A welding robot stands on a welded pedestal, and this piece closes the pedestal's top; we need 400 a year. From its centre, four M16 screws come down on a 260 mm square and reach 21 mm into it. The robot's four feet each lie within 52 to 156 mm from both centre lines, and the rest of its underside stands 6 mm higher. Two 10 mm dowels, 20 long, locate it at (140, 90) and (−140, −90). Below, a 250 mm square tube with 6 mm walls is welded on, and fitters reach up through it into a recess 130 mm wide in the robot's underside. The robot tilts with up to 1,600 Nm, and its seats must be flat.

The feet need one flat plane, but welding the tube on pulls a plate out of flat. I cut the plate from 25 mm S235 by laser and face the seats down to 23 mm after welding. Only two strips are faced, from 45 mm off the centre line outward. The band left between them stands 2 mm proud, well under the 6 mm that the robot's underside leaves.

The plate is 360 mm square, so the feet have 24 mm of seat beyond them. The M16 threads go right through the 23 mm, more than the screws' 21. Tilting pulls each of two screws with about 1,600 / 0.26 / 2 = 3 kN, which is little for M16. The dowel holes are 10 deep, half the dowel's length, and are made after facing with the threads, so that weld distortion can't shift them. A 170 mm hole in the middle clears the recess for hands and tools.

The model, in CadQuery:

```python
"""Pedestal top."""

import cadquery as cq

TOP_BLANK = 25
TOP_PLATE = 23
FOOT_BOLTS = 130  # half of the robot's bolt square
STAND_OPENING = 170
TOP_HALF, TOP_LAND, TOP_CORNER = 180, 45, 4
STAND_TAP = 16
STAND_PIN_LENGTH = 20
STAND_PIN = 10
STAND_PINS = [(140, 90), (-140, -90)]  # they bring the robot back to its place


def pedestal_top_blank():
    return (
        cq.Workplane("XY")
        .box(2 * TOP_HALF, 2 * TOP_HALF, TOP_BLANK, centered=(True, True, False))
        .edges("|Z")
        .fillet(TOP_CORNER)
        .faces(">Z")
        .workplane()
        .hole(STAND_OPENING)
    )


seat_plane = cq.Workplane("XY", origin=(0, 0, TOP_PLATE))

# under the feet, faced after welding
stand_seats = (
    seat_plane
    .pushPoints([(0, way * (TOP_LAND + TOP_HALF) / 2) for way in (-1, 1)])
    .rect(2 * TOP_HALF, TOP_HALF - TOP_LAND)
    .extrude(TOP_BLANK - TOP_PLATE)
)

top = (
    pedestal_top_blank()
    .cut(stand_seats)
    .copyWorkplane(seat_plane)
    .pushPoints(STAND_PINS)
    .hole(STAND_PIN, STAND_PIN_LENGTH / 2)
    .copyWorkplane(seat_plane)
    .rarray(2 * FOOT_BOLTS, 2 * FOOT_BOLTS, 2, 2)
    .hole(STAND_TAP)
)

result = top
```
